Two push caps share an oval on top of a household floor robot; this cap is used for both, the second turned half round, and passes a finger's push to a switch on the board below. Measured from the oval's centre and down from the top surface, the 2 mm thick panel is dished 0.5 mm deep round an opening shaped as the part of a 48.6 x 18.6 mm ellipse that lies beyond 4.7 mm from the centre; the switch's 3.5 mm plunger stands 13 mm out with its tip 14.9 mm down, and round the same axis a fixed collar, 9 mm outside and 6.6 mm inside, rises to 2.5 mm below the surface. The plunger gives 0.25 mm at 1.6 N, the cap is lowered onto it blind and must stay captive when panel and collar are lifted off together, and 200,000 are needed a year.

The cap has to find the plunger unseen and never drop out. Its face ends level with the top surface, 0.5 mm above the dish. It is moulded in ABS and gated on its hidden flange.

Its face leaves 0.3 mm to the opening all round. The flange below stands out 1.2 mm, so the panel holds it from above with 0.6 mm to spare. Under the face the cap is hollow and fits over the collar: with the switch gone it sinks only 1 mm and stays in its opening. That 1 mm also leaves the 0.25 mm stroke free.

A stem, 5.7 mm across at its end, runs down through the collar. It ends in a socket of 3.7 mm, flared to 4.5 mm, which finds the 3.5 mm plunger. The stem is an uncored cross of two ribs, and the plunger bears on the cross. A round stem cored to about 2.5 mm would leave a wall of 1.8 mm behind the visible 1.5 mm face, twice the 0.9 mm or so (60% of the face) that leaves no sink mark. Ribs of 0.9 mm would still make a lump of 1.3 mm where they cross. So they are 0.65 mm thick at the face, where their crossing measures 0.9 mm from corner to corner, and 0.5 mm at the end. Over their 14.9 mm this is a draft of only 0.3° a side, less than the usual 0.5°, so they may stick in the mould: their slots there must be polished lengthwise.

The model, in CadQuery:

```python
"""Button. The right-hand cap, about the middle of the oval; the left one is the same piece turned round. z counts up from the floor; the top surface is at 78."""

import math
import cadquery as cq

WALL = 2
HEIGHT = 78
LID_Z = HEIGHT - WALL
BUTTON_OVAL = (24, 9)
BUTTON_BAR = 10
STEM_X = 13
FLANGE_Z = LID_Z - 1.8
BOARD_Z = 52
BOARD_T = 1.6
BOARD_TOP = BOARD_Z + BOARD_T
TACT_HIGH = 9.5


def slope(angle):
    return math.tan(math.radians(angle))


def button_face(grow=0, z=0):
    """The right-hand half of the button oval."""
    a, b = BUTTON_OVAL[0] + grow, BUTTON_OVAL[1] + grow
    left, r = BUTTON_BAR / 2 - grow, 1 + grow

    # the corner arc touches the straight side and, at the ellipse's parameter t, the oval
    t = math.acos((left + r) / a)
    for _ in range(30):
        h = math.hypot(b * math.cos(t), a * math.sin(t))
        t = math.acos((left + r) / (a - r * b / h))
    h = math.hypot(b * math.cos(t), a * math.sin(t))
    x, y = a * math.cos(t), b * math.sin(t)
    corner_y = y - r * a * math.sin(t) / h
    middle = (math.atan2(a * math.sin(t), b * math.cos(t)) + math.pi) / 2
    mid_x, mid_y = left + r + r * math.cos(middle), corner_y + r * math.sin(middle)

    end = math.degrees(t)
    return (
        cq.Workplane("XY", origin=(0, 0, z))
        .moveTo(left, -corner_y)
        .threePointArc((mid_x, -mid_y), (x, -y))
        .ellipseArc(a, b, -end, 0)
        .ellipseArc(a, b, 0, end)
        .threePointArc((mid_x, mid_y), (left, corner_y))
        .close()
    )


seat = BOARD_TOP + TACT_HIGH

button = (
    button_face(0, FLANGE_Z + 1.2)
    .extrude(HEIGHT - FLANGE_Z - 1.2)
    .faces(">Z")
    .edges()
    .chamfer(0.3)
)
button = button.union(button_face(1.2, FLANGE_Z).extrude(1.2))  # the flange stays 0.6 clear of the panel
button = button.cut(button_face(-0.9, FLANGE_Z).extrude(HEIGHT - 1.5 - FLANGE_Z))

# a cross stands on the switch's plunger; even where its ribs meet, it is thin enough to leave no sink mark
for low, high in (((5.7, 0.5), (6, 0.65)), ((0.5, 5.7), (0.65, 6))):
    rib = (
        cq.Workplane("XY", origin=(STEM_X, 0, seat - 1.5))
        .rect(*low)
        .workplane(offset=HEIGHT - seat)
        .rect(*high)
        .loft(ruled=True)
    )
    button = button.union(rib)

socket = cq.Solid.makeCone(
    3.7 / 2, 3.7 / 2 + 1.5 * slope(15), 1.5, cq.Vector(STEM_X, 0, seat), cq.Vector(0, 0, -1)
)
button = button.cut(cq.Workplane(obj=socket))

result = button
```
